- Upper end piece of a small vertical lift; it ties two guide rods to an upright sheet.
- Datum: midway between the rods, z = 0 at this piece's underside, y to the rear.
- Rods: 8 mm ground, at x ±21 mm, coming from below and ending at z 8.
- Sheet: rear face at y −23, top edge at z 10, with 4.5 mm holes at x ±23, z 4.
- The lift's slide stops against the underside with 15 mm flanges round the rods, pushing up with 120 N at most.
- A hand on the lift's arm, 100 N at 232 mm ahead of the rods, is shared with a lower end piece 107 mm below: about 220 N forward here.
- Dry interior. 1,500 pieces a year.

The rods must stand parallel, so both 8 mm bores are reamed in one set-up, in a block milled from 6061-T6.

It measures 62 × 33 × 8 mm. The front face lies flat on the sheet, so the 220 N of a leaning hand presses the block against it and does not load the screws. Those are two M4, tapped 9.5 mm into the front. They work when the slide runs into the stop: 120 N at 23 mm is 2.8 N·m, and over the 4 mm from screw to edge it pulls each screw with about 350 N, or 40 MPa.

The 8 mm height leaves 2 mm above and below an M4 thread and ends flush with the rods, under the sheet's edge. An M4 set screw from the rear holds each rod. The underside is plain and serves as the stop for the flanges.

CAD program (build123d, mm):

```python
"""Lift top."""

from collections import namedtuple
from build123d import *

UP = (0, 0, 1)
DOWN = (0, 0, -1)
FRONT = (0, -1, 0)
REAR = (0, 1, 0)
ON, UNDER = (Align.CENTER, Align.CENTER, Align.MIN), (Align.CENTER, Align.CENTER, Align.MAX)
PITCH = {3: 0.5, 4: 0.7, 6.35: 0.907}  # 6.35 is 1/4-28 UNF, the thread of laboratory fluid fittings
TAP_DRILL = {3: 2.5, 4: 3.3, 6.35: 5.5}
SINK_D = 6.8  # for ISO 10642 M3
LEAD_IN = 0.4
BULK_Y = 240
BULK_T = 2
BULK_BACK = BULK_Y + BULK_T
ROD_D = 8
LIFT_Y = 265
LIFT_ROD_X = 21
LIFT_W = 62
TOP_T = 8
LIFT_BOLT_X = 23


def place(point, way=UP, x=None):
    return Location(Plane(origin=point, x_dir=x, z_dir=way))


def span(x0, x1, y0, y1, z0, z1, mode=Mode.ADD):
    with Locations((x0, y0, z0)):
        Box(x1 - x0, y1 - y0, z1 - z0, align=Align.MIN, mode=mode)


def rod(d, z0, z1, mode=Mode.ADD):
    with Locations((0, 0, z0)):
        Cylinder(d / 2, z1 - z0, align=ON, mode=mode)


Holes = namedtuple("Holes", "points way d depth kind through bore", defaults=("drill", False, None))


def drill(groups):
    for holes in groups:
        with Locations(*[place(p, holes.way) for p in holes.points]):
            if holes.depth:
                rod(holes.d, -holes.depth, 0, Mode.SUBTRACT)
            if holes.kind == "tap" and not holes.through:
                rod(TAP_DRILL[holes.d], -holes.depth - 3 * PITCH[holes.d], 0, Mode.SUBTRACT)
            if holes.kind in ("ream", "mouth"):
                Cone(holes.d / 2, holes.d / 2 + LEAD_IN, LEAD_IN, align=UNDER, mode=Mode.SUBTRACT)
            if holes.kind == "sunk":
                Cone(holes.d / 2, SINK_D / 2, (SINK_D - holes.d) / 2, align=UNDER, mode=Mode.SUBTRACT)
            if holes.bore:
                rod(holes.bore[0], -holes.bore[1], 0, Mode.SUBTRACT)


LIFT_ROD_XS, LIFT_FRONT = (-LIFT_ROD_X, LIFT_ROD_X), BULK_BACK - LIFT_Y
TOP_REAR = 10
TOP_BORES = [Holes([(x, 0, 0) for x in LIFT_ROD_XS], DOWN, ROD_D, TOP_T, "ream", True)]
TOP_FRONT_HOLES = [Holes([(x, LIFT_FRONT, TOP_T / 2) for x in (-LIFT_BOLT_X, LIFT_BOLT_X)], FRONT, 4, 9.5, "tap")]
TOP_REAR_HOLES = [Holes([(x, TOP_REAR, TOP_T / 2) for x in LIFT_ROD_XS], REAR, 4, TOP_REAR - ROD_D / 2 + 1, "tap", True)]

with BuildPart() as top:
    span(-LIFT_W / 2, LIFT_W / 2, LIFT_FRONT, TOP_REAR, 0, TOP_T)
    drill(TOP_BORES + TOP_FRONT_HOLES + TOP_REAR_HOLES)

result = top.part
```
